Stacked server trays must touch electrically along their front edges. Design the springy contact for the top edge of one tray.

Datum: x from the tray's centreline, y forward from the rear face of its steel front wall, z from the top of that wall's flange.

1. The opposite surface lies at z 1.0 to 1.5 and slides along y at each swap, both ways.
2. Contacts at most 10 mm apart, from x −38 to 52. No lasting set.
3. Wall and flange are 0.6 thick, with an outer bend radius of 1.4.
4. The wall has hexagonal holes with flat upper edges 2.2 long, at z −3.25, x −17.2, −1.2 and 14.8.
5. The flange has openings with rear edges at y 13.3, at least 7.6 wide and 2.5 long, centred at x −34, −17.6, −1.2, 15.2, 31.6 and 48.
6. It must go on without tools or loose fasteners.
7. Quantity: 500,000 a year.

The gap varies by 0.5 mm, so the contact must stay springy over that range. I use 0.1 mm stainless spring steel 301, formed on a multi-slide, with eleven fingers at 8.2 mm pitch and 0.7 mm slits between them.

Each finger is an arch with its crown 2.0 mm above the flange, so the opposite surface flattens it by 0.5 to 1.0 mm. Both flanks slope at about 20°, and the other tray rides over them in either direction.

The strip holds itself. Three hooks, 1.8 mm wide and 2.6 long, enter the wall's holes from behind. Every other finger ends in a hook that reaches 0.7 mm under the flange. Its leg slants at 32°, which leads it over the opening's edge as the crown is pressed down. Flattened more than about 0.7 mm, these hooks can slide clear; the surface above then holds the strip. Freedom from set is to be tested.

The model, in FreeCAD:

```python
"""Finger strip. x and y are the brief's; the top of the flange lies at z = SHIELD_Z (13.2), not at 0."""

import math

import FreeCAD as App
import Part
from FreeCAD import Vector

PAN_T = 0.8
MID = 14
SHIELD_T, SHIELD_R, SHIELD_Z, FLANGE_Y = 0.6, 0.8, MID - PAN_T, 16.6
HEX_AF = 3.8
HEX_PITCH = 4.6
HEX_STEP = 4
HEX_X = -25.2
HEX_ROWS = 4
HEX_TOP = (HEX_ROWS - 0.5) * HEX_PITCH / 2 + HEX_AF / 2
EYE_Y = 13.3
EYE_W = 7.7
FOIL_T, FOIL_R = 0.1, 0.4
FINGERS, FINGER_PITCH, STRIP_X, SLIT_W = 11, 8.2, -38.1, 0.7
FINGER_X = [STRIP_X + (i + 0.5) * FINGER_PITCH for i in range(FINGERS)]
CROWN, CROWN_R, CROWN_SLIT, STRIP_FRONT, LIP_Z = (7.7, SHIELD_Z + 2.4), 6.5, 5.2, 13.5, SHIELD_Z - 1.7
HOOK_Z, HOOK_L = HEX_TOP - FOIL_R - FOIL_T / 2, 2.6
HOOK_BARB = 0.7  # of the front hooks under the flange; their slanted legs lead them over the eyes' edges
STRIP_SECTION = [(HOOK_L, HOOK_Z), (-FOIL_T / 2, HOOK_Z, FOIL_R), (-FOIL_T / 2, SHIELD_Z - 0.35, SHIELD_R + SHIELD_T), (*CROWN, CROWN_R),
                 (13.9, SHIELD_Z - 0.1, FOIL_R), (13.9, SHIELD_Z - 1.5, FOIL_R), (EYE_Y - HOOK_BARB, SHIELD_Z - 0.7)]  # hooks at both ends
HOOKS_X, HOOK_W = [HEX_X + i * HEX_STEP for i in (2, 6, 10)], 1.8


def bent(x, section, t):
    """The outline at x of a strip t thick; section lists points (y, z) on its middle line, with the inside radius at each bend."""
    points = [Vector(x, p[0], p[1]) for p in section]
    ways = [(b - a).normalize() for a, b in zip(points, points[1:])]
    normals = [Vector(0, -w.z, w.y) for w in ways]

    def side(s):
        """Start, bends (as three points each) and end of the line at s to the left of the middle line."""
        bends = []
        for i, (_, _, r) in enumerate(section[1:-1]):
            u, v = ways[i], ways[i + 1]
            turn = math.copysign(1, u.cross(v).x)
            radius = r + t / 2
            centre = points[i + 1] + (v - u).normalize() * (radius / math.cos(u.getAngle(v) / 2))
            spokes = (normals[i] * -turn, (u - v).normalize(), normals[i + 1] * -turn)
            bends.append([centre + spoke * (radius - turn * s) for spoke in spokes])
        return points[0] + normals[0] * s, bends, points[-1] + normals[-1] * s

    edges = []
    start, bends, end = side(t / 2)
    first = last = start
    for a, m, b in bends:
        edges += [Part.makeLine(last, a), Part.Arc(a, m, b).toShape()]
        last = b
    edges.append(Part.makeLine(last, end))
    last = end

    start, bends, end = side(-t / 2)
    edges.append(Part.makeLine(last, end))
    last = end
    for a, m, b in reversed(bends):
        edges += [Part.makeLine(last, b), Part.Arc(b, m, a).toShape()]
        last = a
    edges += [Part.makeLine(last, start), Part.makeLine(start, first)]
    return Part.Wire(edges)


def block(x0, x1, y0, y1, z0, z1):
    return Part.makeBox(x1 - x0, y1 - y0, z1 - z0, Vector(x0, y0, z0))


def slit(x, y):
    """A round-ended slit along y, centred on x, y."""
    r, h = SLIT_W / 2, (CROWN_SLIT - SLIT_W) / 2
    a, b = Vector(x + r, y - h, LIP_Z), Vector(x + r, y + h, LIP_Z)
    c, d = Vector(x - r, y + h, LIP_Z), Vector(x - r, y - h, LIP_Z)
    outline = Part.Wire([
        Part.makeLine(a, b),
        Part.Arc(b, Vector(x, y + h + r, LIP_Z), c).toShape(),
        Part.makeLine(c, d),
        Part.Arc(d, Vector(x, y - h - r, LIP_Z), a).toShape(),
    ])
    return Part.Face(outline).extrude(Vector(0, 0, CROWN[1]))


x0, x1 = STRIP_X, STRIP_X + FINGERS * FINGER_PITCH
strip = Part.Face(bent(x0, STRIP_SECTION, FOIL_T)).extrude(Vector(x1 - x0, 0, 0))

# the lip keeps three hooks
lip = block(x0, x1, -1, HOOK_L, 0, LIP_Z)
for x in HOOKS_X:
    lip = lip.cut(block(x - HOOK_W / 2, x + HOOK_W / 2, -1, HOOK_L, 0, LIP_Z))
strip = strip.cut(lip)

# every other finger keeps a hook
front = block(x0, x1, STRIP_FRONT, FLANGE_Y, 0, CROWN[1]).fuse(block(x0, x1, CROWN[0], FLANGE_Y, 0, SHIELD_Z - 0.3)).removeSplitter()
for x in FINGER_X[::2]:
    front = front.cut(block(x - EYE_W / 2 + 0.6, x + EYE_W / 2 - 0.6, 0, FLANGE_Y, 0, CROWN[1]))
strip = strip.cut(front)

slits = [slit(x + FINGER_PITCH / 2, y) for x in FINGER_X[:-1] for y in (-1, CROWN[0], STRIP_FRONT + 1.8)]
result = strip.cut(Part.makeCompound(slits)).removeSplitter()
Part.show(result)
```
